A USB power bank hangs under a robot's electronics plate and needs something to hold it there. The bank is 92 × 60 × 22 mm and weighs 190 g. Origin: the centre of its face against the plate, x along the 92 mm side, z downwards.

M3 screws with nuts go through the plate at x ±55, y 0. A foam pad of 70 × 20 mm lies between the bank and this part, squeezed to 4 mm. Two USB plugs enter the end at x −46. Their grips cover y 13.5 to 28.5 and y −15 to −27, and both must pull out with the bank in place.

The robot rolls over door thresholds indoors, so allow five times the bank's weight. Ten are needed yearly.

Between the two plug grips 28.5 mm is free, and that sets the width. A strap 24 mm wide passes between them with 1.5 mm left on the tighter side, and still covers the 20 mm foam pad.

The strap runs lengthwise round the bank, 0.8 mm clear of each end, and turns out into a foot at each side with one 3.4 mm hole at x ±55. Its inner face lies at z 26, which squeezes the pad to 4 mm; the foam then presses the bank against the plate, and only this grip keeps it from sliding sideways.

Five times 190 g is only 9 N, so 1.52 mm 5052-H32 sheet is ample. It is laser cut as a plain strip, bent four times and tumbled, so no edge cuts the leads.

The model, in CadQuery:

```python
"""Bank strap."""

import cadquery as cq

BANK = (92, 60, 22)
SHEET_T = 1.52
FOAM_FITTED = 4
FOOT_TO, FOOT_HOLE = 62, 55
STRAP_W = 24
HAT_PLAY = 0.8


def outline(corners, width):
    """A polygon extruded to width; a corner's third number rounds it."""
    body = cq.Workplane("XZ").polyline([c[:2] for c in corners]).close().extrude(width / 2, both=True)
    for x, z, radius in (c for c in corners if len(c) == 3):
        body = body.edges(cq.selectors.NearestToPointSelector((x, 0, z))).fillet(radius)
    return body


t, half, top = SHEET_T, BANK[0] / 2 + HAT_PLAY, BANK[2] + FOAM_FITTED
under = [(FOOT_TO, 0), (half, 0, 2 * t), (half, top, t)]
over = [(half + t, top + t, 2 * t), (half + t, t, t), (FOOT_TO, t)]
left = lambda corners: [(-c[0], *c[1:]) for c in reversed(corners)]

result = (
    outline(under + left(under) + left(over) + over, STRAP_W)
    .copyWorkplane(cq.Workplane("XY", origin=(0, 0, t)))
    .pushPoints([(-FOOT_HOLE, 0), (FOOT_HOLE, 0)])
    .hole(2 * 1.7)
)
```
